- Holds the outer bearing of a drive shaft on the open side of a folded steel column. The shaft carries a chain wheel inside the column and already runs in another bearing on the back wall.
- Datum: the shaft's axis.
- Bearing: flange unit 215 mm across, with a 150 mm spigot 14 mm long that points into the column, and four M16 bolts on a 177 mm circle at 45°. The bolts come from outside.
- Column: 550 mm wide. Its two lips cover 195 to 275 mm either side of the axis. Behind them sit M16 threads at 225 mm to each side, 80 mm above and below.
- Load: up to 11.5 kN downward, from the chain.
- The column is welded and not machined afterwards, so the two bearings won't line up by themselves.
- 30 a year.

The chain pulls in the plane of the plate, so a flat plate across the column's opening is stiff enough without ribs. It is 15 mm S235, laser-cut to 510 x 230 mm, then drilled and tapped in a jig.

The 15 mm comes from the bearing's bolts: they screw straight into the plate, and M16 wants nearly a diameter of thread. The 150.3 mm hole takes the spigot, so the bearing is located without relying on its bolts.

Alignment is done at assembly. The lips stand 200 mm out from the back wall, and a fold half a degree out of square, which is common, moves them 1.7 mm. The usual 17.5 mm holes for M16 would let the plate shift only 0.75 mm every way. So the four outer holes are 20 mm, for 2 mm every way, with a 3 mm washer under each bolt's head. The plate is shifted until the shaft turns freely, and the bolts are tightened. At about 75 kN each and 0.15 friction they hold 45 kN, four times the bearing's load, so the plate stays where it was set.

The part in FreeCAD (millimetres):

```python
"""Bearing plate. It is set to the shaft before its bolts are tightened.

The shaft's axis runs along x at y = 0, z = 1775. The face that meets the column lies on x = 0.
"""

import math
import FreeCAD as App
import Part
from FreeCAD import Vector

SIDES = (1, -1)
TUBE_Z = 1775
CARTRIDGE_PILOT = 150
OUTER_PLATE_H = 230
OUTER_BOLT_Z = 80
OUTER_HOLE_D = 20  # lets the plate shift 2 every way round its M16 bolts
DRIVE_PLATE_T = 15
DRIVE_BOLT_Y = 225
UNITS = {"UCFC214": (215, 215, 177, 19, 18, 40, 61.4, 70, 86.4), "UCFL208": (175, 100, 144, 16, 15, 36, 51.2, 40, 51.8), "UCFL205": (130, 68, 99, 16, 14, 27, 35.8, 25, 33.7)}


def holes(d, spots):
    """Cylinders along x that reach through the plate at each (y, z)."""
    return [Part.makeCylinder(d / 2, DRIVE_PLATE_T + 2, Vector(-1, y, z), Vector(1, 0, 0)) for y, z in spots]


def circle_of(count, d, start=0):
    return [(d / 2 * math.cos(a), d / 2 * math.sin(a)) for a in (math.radians(start + 360 * k / count) for k in range(count))]


HUB_BOLTS = circle_of(4, UNITS["UCFC214"][2], 45)
OUTER_PLATE_BOLTS = [(a * DRIVE_BOLT_Y, TUBE_Z + b * OUTER_BOLT_Z) for a in SIDES for b in SIDES]

plate = Part.makeBox(DRIVE_PLATE_T, 510, OUTER_PLATE_H, Vector(0, -255, TUBE_Z - OUTER_PLATE_H / 2))
plate = plate.makeFillet(10, [e for e in plate.Edges if e.BoundBox.XLength > DRIVE_PLATE_T / 2])
plate = plate.cut(
    holes(CARTRIDGE_PILOT + 0.3, [(0, TUBE_Z)])
    + holes(16, [(y, TUBE_Z + z) for y, z in HUB_BOLTS])
    + holes(OUTER_HOLE_D, OUTER_PLATE_BOLTS)
)

result = plate
Part.show(result)
```
